On a tracked mower, a shelf 66 mm wide is folded outward from the foot of each side plate, and the track beam hangs under it. This part braces the shelf to the plate.

From the corner of plate face and shelf top:

- The fold has an inside radius of 4 mm.
- The track's edge runs 12 mm from the plate, from 137 mm above the shelf upward, and wanders by about 1 mm.
- Nothing may stand higher than 185 mm, where the track crosses at the rear.
- Stiffening on the plate's inner side starts 131 mm up, or lower, and reaches at least 181 mm.
- Load: the beam pushes up with 4.2 kN a side in a 3 g jolt, 87 mm out from the plate. Four braces share it; allow half on one.
- Mud and wet grass; welded in place.
- 2,400 a year.

The load wants a triangle, but the track passes where its upper corner would be. So the plate is a triangle up to 132 mm, then a rib only 8 mm wide, which leaves 4 mm to the track's edge.

The rib runs on to 173 mm because the stiffening behind the side plate may start as high as 131. Without that overlap, the thin plate would bend just above the triangle. The knee between the two has a 10 mm radius.

Along the plate, less the cut corner, half the load gives 2,100 × 87 / (6 × 127² / 6) = 11.3 MPa, so 6 mm S235 is ample there. The triangle's top needs help from the side plate: where the stiffening starts only at 131 mm, the same moment passes up through the 8 mm rib and the 4 mm side plate. Even with 220 mm of plate helping, their section modulus at the rib's edge is about 317 mm³, which gives 2,100 × 87 / 317 = 580 MPa against a yield of 235. The track leaves no room for a deeper rib. So the side plate's designer is asked for a second 4 mm plate on the inner side there, from 70 mm above the shelf up to the stiffening's lower edge and 110 mm to either side of the brace, welded all round and to the stiffening. With 8 mm of plate the modulus is about 1,072 mm³, and the rib's edge sees 2,100 × 87 / 1,072 = 170 MPa. The brace isn't to be made before the side plate has this second plate: without it, the joint yields in the jolt. The foot reaches 64 mm out and ends 2 mm inside the shelf's edge. A 5 mm cut corner clears the fold. It is one flat laser-cut blank, tumbled to take off the burr before welding and coating.

The part in CadQuery (millimetres):

```python
"""Gusset, drawn lying flat. The origin is the corner of plate face and shelf top; x runs outward and y up."""

import cadquery as cq

PLATE = 4
LUG = 6
BODY_X = 466
SHELF_X = 532
GUSSET_TOP = 321
BEAM_TOP = 144
SHELF_Z = BEAM_TOP + PLATE

knee = 132

high = GUSSET_TOP - SHELF_Z
plate = (
    cq.Workplane("XY")
    .polyline([(5, 0), (SHELF_X - BODY_X - 2, 0), (SHELF_X - BODY_X - 2, 5), (8, knee), (8, high), (0, high), (0, 5)])
    .close()
    .extrude(LUG / 2, both=True)
    .edges("|Z")
    .edges(cq.selectors.NearestToPointSelector((8, high, 0)))
    .fillet(4)
    .edges("|Z")
    .edges(cq.selectors.NearestToPointSelector((8, knee, 0)))
    .fillet(10)
)

result = plate
```
